Floor of a wheeled, oil-fired heater, 1,000 a year.

- Datum: left end of the heater, middle plane, floor.
- Underneath: two castor bearers with top faces at 114 mm, spanning 7 to 133 mm and 1377 to 1503 mm from the left. They take fixings at 16, 124, 1386 and 1494 mm, 183 mm either side of the middle.
- On top: a flat-bottomed fuel tank, 1494 x 274 mm and 88 kg full, held down at 16 and 1494 mm, 80 mm either side of the middle, through into the bearers.
- Around it: cladding with inner faces 217 mm either side of the middle and at 2 and 1508 mm. It carries the cabinet, about 100 kg, and hangs on this part at four points: both ends, 205 mm either side of the middle, 122 mm above the floor.
- Must not sag visibly. Damp floors, some spilt diesel.

Between the bearers' inner walls this part spans 1280 mm under about 0.6 N/mm of tank. A flat 2 mm sheet would see some 425 MPa and yield. With 45 mm edges turned up along the sides, the same sheet sees about 50 MPa and sags 1 mm.

So it is a shallow tray, 1506 x 434 mm, laser-cut and folded from 2 mm galvanised steel. The corners are left open, which saves welding but means it won't hold a spill.

The end flanges carry the cabinet. Four screws share 100 kg, 250 N each, and bite into 3.5 mm pilots in the 2 mm steel. Those pilots lie only 8 mm above the tray's underside, close to the bend, so they are drilled after folding to stay round. The floor has twelve 4.8 mm clearance holes, eight for the bearers and four for the tank, whose screws go on into the bearers below.

The model, in CadQuery:

```python
"""Floor pan."""

import cadquery as cq

WIDTH, FACE = 1510, 220  # FACE: from the middle plane to front and back
BASE = 100
T = 1
THICK = 2
PAN_H = 45
CLEAR = 4.8
THICK_PILOT = 3.5
CASTOR_X, CASTOR_Y = 70, 183
BEARER_SCREW = 54
PAN_Z = BASE + 14
CASTORS = [(x, y) for y in (-CASTOR_Y, CASTOR_Y) for x in (CASTOR_X, WIDTH - CASTOR_X)]
SIDES = (-1, 1)

COVER_SCREWS = [(s * 205, 122) for s in SIDES]
SCREWS = {
    "bearer": [(x + s * BEARER_SCREW, y) for x, y in CASTORS for s in SIDES],
    "tank": [(WIDTH / 2 + end * (WIDTH / 2 - CASTOR_X + BEARER_SCREW), s * 80) for end in SIDES for s in SIDES],
}


def channel(length, width):
    """Sheet bent up along the two sides that run along X."""
    outer = (
        cq.Workplane("XY")
        .box(length, width, PAN_H, centered=(True, True, False))
        .edges("|X and <Z")
        .fillet(2 * THICK)
    )
    inner = (
        cq.Workplane("XY", origin=(0, 0, THICK))
        .box(length, width - 2 * THICK, PAN_H, centered=(True, True, False))
        .edges("|X and <Z")
        .fillet(THICK)
    )
    return outer.cut(inner)


y, x = FACE - 3 * T, 2 * T
front_and_back = channel(WIDTH - 2 * x - 4 * THICK, 2 * y)
ends = channel(2 * y - 4 * THICK, WIDTH - 2 * x).rotate((0, 0, 0), (0, 0, 1), 90)
pan = front_and_back.union(ends).translate((WIDTH / 2, 0, PAN_Z))

floor_holes = (
    cq.Workplane("XY", origin=(0, 0, PAN_Z - T))
    .pushPoints(SCREWS["bearer"] + SCREWS["tank"])
    .circle(CLEAR / 2)
    .extrude(THICK + 2 * T)
)
cover_holes = cq.Workplane("YZ").pushPoints(COVER_SCREWS).circle(THICK_PILOT / 2).extrude(WIDTH)

result = pan.cut(floor_holes).cut(cover_holes)
```
